On top of a drone's rotor, this part carries the 4.47 mm pin on which the propeller hub rocks, with the pin's axis 11.5 mm above the rotor's flat seat. The seat is 24 mm across, with a shaft head 9.97 mm wide and 1 mm high at its centre and two M3 threads on an 18 mm circle; the tops of those screws' 3 mm heads must stand 5 mm above the seat, because rubber blocks press on them. The hub's underside lies 6.7 mm below the pin's axis, has a slot 26 by 6.3 mm for this part and is 13.6 mm wide, and must be stopped at 4 degrees each way; the load is 68 N upward and 2.1 N m of torque, outdoors, 5,000 a year.

The hub's slot sets the upright: a lug 6 mm thick, which leaves 0.15 mm each side, and 10 mm long, which leaves room for the rubber blocks. Twisted by 2.1 N m it sees about 25 MPa, so 6061-T6 is ample.

The round foot is 2 mm thick under the screws, which puts their heads at the height asked. A recess 10 mm wide and 1.1 mm deep centres the post on the shaft's head without resting on it.

The stop is part of the foot. Its middle is raised to 4.05 mm and ends 10.5 mm each side of the pin, where the hub's underside arrives at 4 degrees. Notches in it clear the screw heads, so the hub lands on metal beside them.

The post is milled from bar in two set-ups. The 4.5 mm pivot hole is then drilled and reamed in a jig, and the piece is anodised.

The part in build123d (millimetres):

```python
"""Hub post."""

import math
from build123d import *

FOOT = (Align.CENTER, Align.CENTER, Align.MIN)
SHAFT_HEAD_D = 10
SHAFT_HEAD = 1
LID_Z = 56
LID_BOSS_D = 24
LID_BOSS = 1
PROP_PCD, PROP_HOLE = 18, 3.2  # propeller seat: 2 x M3 tapped in the lid, on an 18 mm circle
SEAT_Z = LID_Z + LID_BOSS
PIVOT_Z, TEETER = 68.5, 4
YOKE_Z = 61.8
POST_W, POST_LUG_L, POST_TOP_Z, POST_FLOOR, POST_STOP_X, POST_RECESS = 6, 10, 73.5, 2, 10.5, SHAFT_HEAD + 0.1
POST_STOP_Z = PIVOT_Z - (PIVOT_Z - YOKE_Z) / math.cos(math.radians(TEETER)) - POST_STOP_X * math.tan(math.radians(TEETER))
CORNER = 1.5
PIVOT_D = 4.5
PROP_SCREWS = [(side * PROP_PCD / 2, 0) for side in (-1, 1)]


def post_plan():
    with BuildSketch() as plan:
        RectangleRounded(POST_LUG_L, POST_W, CORNER)
    return plan.sketch


def post_stop_plan():
    """The raised middle of the foot, notched for the screw heads; the yoke meets its ends."""
    with BuildSketch() as plan:
        Circle(LID_BOSS_D / 2)
        Rectangle(2 * POST_STOP_X, LID_BOSS_D + 1, mode=Mode.INTERSECT)
        with GridLocations(PROP_PCD + POST_W, 0, 2, 1):
            SlotCenterToCenter(POST_W, POST_W, mode=Mode.SUBTRACT)
    return plan.sketch


with BuildPart() as post:
    Cylinder(LID_BOSS_D / 2, POST_FLOOR, align=FOOT)
    extrude(post_stop_plan(), POST_STOP_Z - SEAT_Z)
    extrude(post_plan(), POST_TOP_Z - SEAT_Z)
    Cylinder(SHAFT_HEAD_D / 2, POST_RECESS, align=FOOT, mode=Mode.SUBTRACT)
    with Locations(*PROP_SCREWS):
        Hole(PROP_HOLE / 2)
    with Locations(Plane.XZ.shift_origin((0, 0, PIVOT_Z - SEAT_Z))):
        Hole(PIVOT_D / 2)

result = post.part
```
